- Base of the mast on a delivery robot; people push the robot along by the mast's head.
- Datum: mast centre; x forward, mm.
- Mast: steel box 145 wide and 30 deep, 1.5 wall, standing on this part.
- Below: a steel plate with M4 threads at (−22, ±25), (−22, ±84) and (10.5, ±84), under a 2.5 packer.
- Cables rise in the middle through a rubber grommet whose flange is 45.5 wide, 19.5 deep and 1.5 high.
- Room: the robot's front edge is at x 18. The removable deck starts at x −29.5 and y ±91.5 and must lift past.
- Load: 200 N fore or aft, 803 mm above this part's top.
- Indoors, in plain sight; 300 a year.

200 N at 803 mm makes 161 N m, and the foot is only 46 mm deep, so its screws work hard. Pushed backwards, it pivots on its rear edge, 38.5 mm behind the front pair. Those two screws then pull with about 2.1 kN each, which M4 can take.

They can't sit in front of the mast, where only 3 mm is left, so they stand beside it, 11.5 mm outside its flanks. That lever bends the plate with 24 N m. Each of the two screws sits 7.5 mm from the front edge, so at 45 degrees the bending spreads over only 19 mm of the plate's depth. There 6 mm of S235 sees about 210 MPa. That is little below its yield of 235 MPa, but the plate folds only at about 1.7 times the load; 4 mm would see about 470 MPa and fold. Hence 6 mm.

The outline is 180 x 46 mm, inside the deck's opening. A slot of 47 x 21 mm clears the grommet's flange. The screw holes are countersunk to 9 mm, so that nothing stands up beside the mast. It is laser-cut flat, drilled, tumbled to take the edges off, welded to the mast and coated with it.

CAD program (CadQuery, mm):

```python
"""Mast foot. x is measured from the robot's middle, so the mast's centre is at x = 342; z = 0 is the underside."""

import cadquery as cq

LENGTH = 720
FRONT = LENGTH / 2
MAST_X = 342
FOOT_W, FOOT_D, FOOT_T = 180, 46, 6
GROMMET = (16, 42)
CLEAR = {3: 3.4, 4: 4.5, 5: 5.5, 6: 6.6, 8: 9}  # clearance holes
SINK_D = {3: 6.8, 4: 9}  # for ISO 10642
SIDES = (1, -1)  # left, right


def paired(*spots):
    """Each (x, y) on the left, then on the right."""
    return [(x, s * y) for x, y in spots for s in SIDES]


FOOT_BOLTS = paired((320, 25), (320, 84), (352.5, 84))


def make_mast_foot(margin=5):
    return (
        cq.Workplane("XY", origin=(FRONT - FOOT_D / 2, 0, 0))
        .box(FOOT_D, FOOT_W, FOOT_T, centered=(True, True, False))
        .edges("|Z")
        .fillet(3)
        .faces(">Z")
        .workplane(origin=(MAST_X, 0, 0))
        .slot2D(GROMMET[1] + margin, GROMMET[0] + margin, 90)
        .cutThruAll()
        .faces(">Z")
        .workplane(origin=(0, 0, 0))
        .pushPoints(FOOT_BOLTS)
        .cskHole(CLEAR[4], SINK_D[4], 90)
    )


result = make_mast_foot()
```
